The carriage of a linear axis needs a snap-on cover that also presses a thin steel strip, 26 mm wide, back into its bed; 4000 a year. Heights are from the frame's underside, whose top is at 45 mm. The strip lies at 44.6 outside the carriage and curves upward under the cover on a 50 mm radius that begins 38.6 mm from the carriage's middle, reaching 51.7 in the centre, where two deflectors on the carriage carry it. Outside the cover, magnetic tapes in the bed draw it down and hold it. Two load pads, 6 × 50 mm at ±17, must come through and stand proud at 54. Tabs 22 mm long reach out to 21.9 mm at each side, up to height 50. The carriage has recesses for fastening at ±15.5 mm along its sides, 5 mm wide, under an edge at 47.45 that overhangs from 19.5 to 20.2 mm. At one end of travel a housing stands 38 mm from the carriage's middle.

The strip slides under this cover all its life and the hooks must flex, so acetal suits both. It is moulded in two plates.

The top is at 53.3 mm, 0.7 below the pads, so a load never rests on it. The rim is 0.5 mm above the frame. A length of 67.5 mm leaves about 4 mm to the housing.

Under each end sits a shoe: seven ribs and a cross lip, their soles cut to the strip's 50 mm radius and rounded at both ends. Ribs 1.05 mm thick guide the strip without a solid block that would sink the 1.2 mm roof. They are still 88% of its thickness, so faint sink lines will show on top; if the top must be smooth, the ribs have to come down to 0.7 mm.

Four hooks reach about 0.5 mm under the carriage's edges, with sloping lead-ins. Their upper faces lie below the pad windows, so the mould's steel reaches them through those openings and needs no side slides. Notches at the sides seat the cover on the tabs. The middle of each end stands out 1 mm and is rounded by 2.5 mm.

CAD program (build123d, mm):

```python
"""Slide cover."""

import math
from build123d import *

STRIP_Z = 44.6
PAD_X = 17
PAD_W = 6
PAD_L = 50
TAB_L = 22
TAB_TOP = 50
SLIDE_DRAFT = 1.5
HOOK_Y = 15.5
HOOK_L = 4
HOOK_Z = 47.2
HOOK_X = 19.7
COVER_L, COVER_W, COVER_Z0, COVER_TOP = 67.5, 42.8, 45.5, 53.3
COVER_NOSE_W, COVER_NOSE_OUT, COVER_NOSE_R, COVER_EDGE_R = 28.8, 1, 2.5, 0.7
COVER_WALL, COVER_SIDE, COVER_DRAFT, COVER_PLAY = 1.2, 1.1, 0.7, 0.3
SHOE_FROM, SHOE_RIBS, SHOE_PITCH, SHOE_RIB_T = 27.5, 7, 4, 1.05  # the shoes that lay the strip down
STRIP_W, STRIP_T = 26, 0.1  # the bow bends it to 240 MPa at most
BOW_RISE, CREST_R, HOLLOW_R = 7, 60, 50  # its way through the slide: over the deflectors and under the cover's shoes
BOW_ANGLE = math.degrees(math.acos(1 - BOW_RISE / (CREST_R + HOLLOW_R + STRIP_T)))
BOW_RUN = (CREST_R + HOLLOW_R + STRIP_T) * math.sin(math.radians(BOW_ANGLE))
UP = (Align.CENTER, Align.CENTER, Align.MIN)


def section(y, way):
    """The plane across the axis at y, facing +y or -y, with z upward."""
    return Plane(origin=(0, y, 0), x_dir=(-way, 0, 0), z_dir=(0, way, 0))


def level(z, way=1):
    """The level plane at z, facing up or down."""
    return Plane(origin=(0, 0, z), x_dir=(1, 0, 0), z_dir=(0, 0, way))


def cover_windows():
    """The steel that forms the windows for the pads, and through them the tops of the hooks."""
    with BuildPart(mode=Mode.PRIVATE) as windows:
        with BuildSketch(level(COVER_TOP + 1, -1)):
            with Locations((-PAD_X, 0), (PAD_X, 0)):
                RectangleRounded(PAD_W + 2 * COVER_PLAY + 0.2, PAD_L + 2 * COVER_PLAY + 0.2, 0.8)
        extrude(amount=COVER_TOP + 1 - HOOK_Z, taper=COVER_DRAFT)
    return windows.part


def cover_notches():
    """The steel that forms the notches with which the cover sits on the slide's tabs."""
    with BuildPart(mode=Mode.PRIVATE) as notches:
        with BuildSketch(level(COVER_Z0)):
            with Locations((-COVER_W / 2, 0), (COVER_W / 2, 0)):
                Rectangle(4, TAB_L + COVER_PLAY)
        extrude(amount=TAB_TOP - COVER_Z0, taper=SLIDE_DRAFT)
    return notches.part


def cover_shoe():
    """Ribs and a lip across the strip's whole width, their soles curved like the hollow of its bow and rounded at both ends."""
    end, roof = COVER_L / 2, COVER_TOP - COVER_WALL + 0.2
    with BuildPart(mode=Mode.PRIVATE) as shoe:
        with BuildSketch(level(roof, -1)):
            with Locations((0, -(SHOE_FROM + end) / 2 + 0.8)):
                with GridLocations(SHOE_PITCH, 0, SHOE_RIBS, 1):
                    Rectangle(SHOE_RIB_T, end - SHOE_FROM - 0.2)
        extrude(amount=roof - STRIP_Z, taper=0.5)
        with BuildSketch(level(COVER_Z0, -1)):
            with Locations((0, COVER_WALL / 2 - end)):
                Rectangle(STRIP_W, COVER_WALL)
        extrude(amount=COVER_Z0 - STRIP_Z, taper=COVER_DRAFT)
        with BuildSketch(Plane.YZ) as sole:
            Polygon((SHOE_FROM, STRIP_Z), (end + 0.1, STRIP_Z), (end + 0.1, roof), (SHOE_FROM - 0.2, roof), align=None)
            with Locations((BOW_RUN, STRIP_Z + STRIP_T + HOLLOW_R)):
                Circle(HOLLOW_R, mode=Mode.INTERSECT)
            inner, outer = sole.vertices().filter_by_position(Axis.Y, STRIP_Z, roof - 1).sort_by(Axis.X)
            fillet(inner, 1)
            fillet(outer, 0.5)
        extrude(amount=STRIP_W, both=True, mode=Mode.INTERSECT)
    return shoe.part


windows, notches, shoe = cover_windows(), cover_notches(), cover_shoe()
high, inner = COVER_TOP - COVER_Z0, COVER_W / 2 - COVER_SIDE
blocks_l = COVER_L - 2 * COVER_NOSE_OUT
with BuildPart(mode=Mode.PRIVATE) as nose:
    with BuildSketch(level(COVER_Z0)):
        Rectangle(COVER_W, COVER_L)
    extrude(amount=high, taper=COVER_DRAFT)
    fillet(nose.edges().group_by(Axis.Z)[-1].filter_by(Axis.X), COVER_NOSE_R)
    with BuildSketch(level(COVER_Z0)) as plan:
        Rectangle(COVER_NOSE_W + 0.4, COVER_L + 1)
        chamfer(plan.vertices(), 1.2)
    extrude(amount=high + 1, taper=COVER_DRAFT, mode=Mode.INTERSECT)
with BuildPart(mode=Mode.PRIVATE) as nose_room:
    with BuildSketch(level(COVER_Z0)):
        Rectangle(COVER_NOSE_W - 2 * COVER_WALL + 0.6, COVER_L - 2 * COVER_WALL)
    extrude(amount=high - COVER_WALL, taper=COVER_DRAFT)
    fillet(nose_room.edges().group_by(Axis.Z)[-1].filter_by(Axis.X), COVER_NOSE_R - COVER_WALL)
with BuildPart(mode=Mode.PRIVATE) as room:
    with BuildSketch(level(COVER_Z0)):
        RectangleRounded(2 * inner, blocks_l - 2 * COVER_WALL, 0.7)
    extrude(amount=high - COVER_WALL, taper=COVER_DRAFT)
    fillet(room.edges().group_by(Axis.Z)[-1], 0.5)
with BuildPart() as cover:
    with BuildSketch(level(COVER_Z0)):
        RectangleRounded(COVER_W, blocks_l, 1)
    extrude(amount=high, taper=COVER_DRAFT)
    fillet(cover.edges().group_by(Axis.Z)[-1], COVER_EDGE_R)
    with Locations((0, 0, COVER_Z0)):
        Box(COVER_NOSE_W - 0.4, COVER_L, 2 * high, align=UP, mode=Mode.SUBTRACT)
    add(nose.part)
    add([room.part, nose_room.part], mode=Mode.SUBTRACT)
    # Four hooks with a lead-in
    for y in (-HOOK_Y, HOOK_Y):
        with BuildSketch(section(y - HOOK_L / 2, 1)):
            for s in (-1, 1):
                Polygon((s * (inner + 0.2), COVER_Z0), (s * (inner + 0.2), HOOK_Z), (s * HOOK_X, HOOK_Z), (s * HOOK_X, HOOK_Z - 0.5),
                        (s * inner, COVER_Z0), align=None)
        extrude(amount=HOOK_L)
    add(windows, mode=Mode.SUBTRACT)
    add(notches, mode=Mode.SUBTRACT)
    # A shoe under each end brings the strip down to where the magnetic tapes take it
    with PolarLocations(0, 2):
        add(shoe)

result = cover.part
```
